A hinged wire guard in a toaster needs a stiff member across its back. Through it, the carriage pushes the guard open and a small spring pulls it shut.

Measure y from the front wall's inner face, rearward positive. The guard's six uprights, 1.6 mm wire, cross at y = 2.5 and then every 26.6 mm. Both ends pass through wall slots 3.6 mm high: the front wall lies at y = −1 to 0, the rear wall at 138 to 139. The slots guide the movement, so neither end may slip out.

The carriage's wedge bears on it at y = −12 to −9.5. The spring, of 0.25 mm wire, hooks on at y = −37 and pulls sideways with up to 0.3 N; it must not slide along. Hot ribbon is close by. The finished part is threaded through the slots from inside. Eight go into each toaster, 120,000 a year.

Welding to a wire guard near hot ribbon points to the same kind of wire: stainless 304, 1.6 mm, cut straight to 186 mm. It ends 7 mm behind the rear wall, so it cannot leave its slot.

The spring needs a fixed place. Instead of a bent hook, the front end is flattened over 6 mm and pierced with a 1 mm hole. The eye is 0.64 mm thick and 3.1 mm high, so it still passes the 3.6 mm wall slot.

From the first upright to the spring the wire overhangs 39.5 mm. At 0.3 N that is 12 N·mm over 0.40 mm³, or 30 MPa, and it bends by about 0.1 mm. Thicker wire would gain nothing. Resistance welds at the six crossings join it to the guard.

The model, in FreeCAD:

```python
"""Cross wire. About the eye that is flattened and pierced in its front end for the spring's hook.

z runs rearward along the wire, and z = 0, the hole's centre, lies at the brief's y = -37; x is sideways, the way the spring pulls.
"""

import FreeCAD as App
import Part
from FreeCAD import Vector

GUARD_D = 1.6
CROSS_L = 186
EYE_L = 6
EYE_D = 1
EYE_T = 0.4 * GUARD_D


def flat():
    """The outline of the flattened eye, at its rear end."""
    x = EYE_T / 2
    y = 1.96 * GUARD_D / 2 - x
    z = EYE_L / 2
    a = Vector(x, -y, z)
    b = Vector(x, y, z)
    c = Vector(-x, y, z)
    d = Vector(-x, -y, z)
    return Part.Wire(
        [
            Part.LineSegment(a, b).toShape(),
            Part.Arc(b, Vector(0, y + x, z), c).toShape(),
            Part.LineSegment(c, d).toShape(),
            Part.Arc(d, Vector(0, -y - x, z), a).toShape(),
        ]
    )


neck = EYE_L / 2 + 1.2 * GUARD_D

eye = Part.Face(flat()).extrude(Vector(0, 0, -EYE_L))
neck_circle = Part.Circle(Vector(0, 0, neck), Vector(0, 0, 1), GUARD_D / 2)
transition = Part.makeLoft([flat(), Part.Wire(neck_circle.toShape())], True)
shank = Part.makeCylinder(
    GUARD_D / 2, CROSS_L - EYE_L / 2 - neck, Vector(0, 0, neck)
)
hole = Part.makeCylinder(EYE_D / 2, 4, Vector(-2, 0, 0), Vector(1, 0, 0))

result = transition.fuse(eye).fuse(shank).cut(hole)
Part.show(result)
```
